Behind a router's cutter the chip chamber needs a rear half, which also carries the clear front guard. Measure from the cutter's axis, with heights from the work. A column's front face stands 43 mm behind, 50 wide and up to z 42, with M3 threads at x ±8, z 30. The guard's legs are 79 apart inside, end 11 behind the axis and stand from z 14 to 57; their M3 screws are 6 behind, at z 21 and 39. Two fixed cheeks, 2 thick with inner faces at x ±32, end at z 41.5 and 27.5 behind. All of these move together over a pad at z 13. The 69 mm router barrel plunges to z 26, and its 77 mm clamp to z 47. A plate with a felt edge fills the space up to z 21.3, to 39 behind. Chips and fingers are the only loads. Make 20 a year.

A half-round wall, slots and screw seats in one light part, 20 times a year, suit PA12 powder printing.

The chamber is 71.4 mm across, 1.2 clear of the barrel all round, with a 2 mm wall. It starts at z 14, 1 above the pad, and stops at 45.5, below the clamp's lowest place. Only outside x ±32 do two thin horns go on up to z 57, to close the corner between cheek and guard. They follow a 39.5 radius and miss the clamp by 1.

A block reaches back over the felt to the column. Its two screws go in from inside the chamber, with heads sunk and 4 mm under them. Shelves run back along both sides of the column with 0.1 play each and stop the holder turning; slots in them take the cheeks' ends. Where the guard is screwed on, the wall thickens to about 4.3 for 4 mm inserts.

The part in CadQuery (millimetres):

```python
"""Guard holder. The rear half of the chamber. It is screwed to the column's foot, and takes the guard and the ends of the two cheeks.
The cutter's axis stands at x 0, y 135, and the column lies behind it, toward smaller y. z is the height from the work."""

import cadquery as cq

WIDTH = 200
DEPTH = 197
BASE_TOP = 12
CUTTER_Y = 135
PRINT_PLAY = 0.2
PLATE = 8
PAD_T = 3
PAD_SUNK = 2
STAGE_Z = BASE_TOP - PAD_SUNK + PAD_T
STAGE_TOP = STAGE_Z + PLATE
GUARD_R = 39.5
GUARD_T = 2
GUARD_LOW = 14
GUARD_H = 43
GUARD_LEG = 11
GUARD_SCREWS = [(-6, 7), (-6, 25)]
CHAMBER_R, HOLDER_TOP, HOLDER_SCREWS, HOLDER_SEAT = 35.7, 45.5, [(-8, 30), (8, 30)], 4
CHEEK_X, CHEEK_T, CHEEK_LOW, CHEEK_REAR, CHEEK_FRONT = 32, 2, 41.5, 83.5, 107.5
COLUMN_W = 50
RAIL_Y = 74
GUIDE_H = 10
CARRIAGE_Y = RAIL_Y + GUIDE_H
CLAMP_Y = CARRIAGE_Y + PLATE
CLEAR = {2: 2.4, 2.5: 2.9, 3: 3.4, 4: 4.5, 5: 5.5}
SPOT = {3: 6.5, 4: 8, 5: 9.5}


def block(x0, x1, y0, y1, z0, z1):
    return (
        cq.Workplane("XY")
        .box(abs(x1 - x0), abs(y1 - y0), abs(z1 - z0))
        .translate(((x0 + x1) / 2, (y0 + y1) / 2, (z0 + z1) / 2))
    )


def disc(r, z0, z1):
    return cq.Workplane("XY", origin=(0, CUTTER_Y, z0)).circle(r).extrude(z1 - z0)


top, joint = GUARD_LOW + GUARD_H, CUTTER_Y - GUARD_LEG

chamber = (
    cq.Workplane("XZ", origin=(0, CUTTER_Y, 0))
    .polyline([
        (0, 0),
        (CHAMBER_R, 0),
        (CHAMBER_R, HOLDER_TOP - 0.5),
        (CHAMBER_R + 0.5, HOLDER_TOP),
        (0, HOLDER_TOP),
    ])
    .close()
    .revolve(360, (0, 0, 0), (0, 1, 0))
)

holder = (
    disc(GUARD_R + GUARD_T, HOLDER_TOP - 3, top)
    .cut(disc(GUARD_R, HOLDER_TOP, top))
    .cut(block(-CHEEK_X, CHEEK_X, 0, DEPTH, HOLDER_TOP, top))
    .cut(block(-WIDTH, WIDTH, joint - PRINT_PLAY, DEPTH, 0, top))
    .union(disc(CHAMBER_R + GUARD_T, GUARD_LOW, HOLDER_TOP))
    .union(block(-GUARD_R, GUARD_R, joint - 1, CUTTER_Y, GUARD_LOW, HOLDER_TOP))
    .union(block(-CHEEK_X - CHEEK_T - 2, CHEEK_X + CHEEK_T + 2, CHEEK_REAR + 3, joint - 6, CHEEK_LOW - 3, HOLDER_TOP))
    .union(block(-16, 16, CLAMP_Y, joint, STAGE_TOP + 1, HOLDER_TOP))
    .cut(block(-(COLUMN_W + PRINT_PLAY) / 2, (COLUMN_W + PRINT_PLAY) / 2, 0, CLAMP_Y, 0, top))
    .cut(chamber)
    .cut(block(-WIDTH, WIDTH, CUTTER_Y - 1.5, DEPTH, 0, top))
)

for side in (-1, 1):
    holder = holder.cut(
        block(side * (CHEEK_X - PRINT_PLAY), side * (CHEEK_X + CHEEK_T + PRINT_PLAY),
              0, CHEEK_FRONT + 0.5, CHEEK_LOW - 0.5, HOLDER_TOP)
    )

screw_holes = (
    cq.Workplane("XZ", origin=(0, CLAMP_Y, 0))
    .pushPoints(HOLDER_SCREWS)
    .circle(CLEAR[3] / 2)
    .extrude(-HOLDER_SEAT)
)
screw_seats = (
    cq.Workplane("XZ", origin=(0, CLAMP_Y + HOLDER_SEAT, 0))
    .pushPoints(HOLDER_SCREWS)
    .circle(SPOT[3] / 2)
    .extrude(-10)
)
guard_holes = (
    cq.Workplane("YZ", origin=(0, CUTTER_Y, GUARD_LOW))
    .pushPoints(GUARD_SCREWS)
    .circle(4 / 2)
    .extrude(GUARD_R, both=True)
)

result = holder.cut(screw_holes).cut(screw_seats).cut(guard_holes)
```
